In a robot's sonar turret of about 60 g, two identical short links join threaded parts to clamp blocks, one under the cross rod and one at the foot of the mast, so two are needed a year. At one end, taken as datum, the link receives an M3 thread that enters by 5.5 mm in the first place and 5 mm in the second. Its other end enters a 4.1 mm bore, 6.5 mm deep, in a clamp block whose face must stand 7 mm from the datum, and an M2.5 set screw bears on it 3.3 mm inside that bore.

Both ends lie on one axis, so this is a lathe part. Aluminium 6061-T6 keeps the turret light and holds a small thread.

The body is 6 mm in diameter and 7 mm long, which sets the block's distance directly: the block seats on the shoulder. The spigot is 4 mm in diameter and 6 mm long. That leaves 0.5 mm at the bottom of the bore, so the shoulder always touches first, and the set screw lands near the middle of the spigot.

The M3 thread is 6.5 mm deep and takes the longer of the two screws with 1 mm to spare. The tap needs some drilled depth beyond that, so the hole's point runs 1.25 mm past the shoulder into the spigot, well short of where the set screw bears.

The part in CadQuery (millimetres):

```python
"""Stub."""

import math
import cadquery as cq

BREAK = 0.3
M3_CORE = 2.5
ROD_D = 4
STUB_D, STUB_L, SPIGOT_L, STUB_THREAD = 6, 7, 6, 6.5


def half_section(*points):
    """The half section (radius, height) of a round piece, ready to revolve about Z."""
    return cq.Workplane("XZ").polyline(points).close()


def drill_point(d):
    return d / 2 / math.tan(math.radians(59))


d = STUB_D
hole = 3
depth = STUB_THREAD

section = half_section(
    (hole / 2, 0),
    (d / 2 - BREAK, 0),
    (d / 2, BREAK),
    (d / 2, STUB_L),
    (ROD_D / 2, STUB_L),
    (ROD_D / 2, STUB_L + SPIGOT_L - BREAK),
    (ROD_D / 2 - BREAK, STUB_L + SPIGOT_L),
    (0, STUB_L + SPIGOT_L),
    (0, depth + 1 + drill_point(M3_CORE)),
    (M3_CORE / 2, depth + 1),
    (M3_CORE / 2, depth),
    (hole / 2, depth),
)

result = section.revolve(360, (0, 0, 0), (0, 1, 0))
```
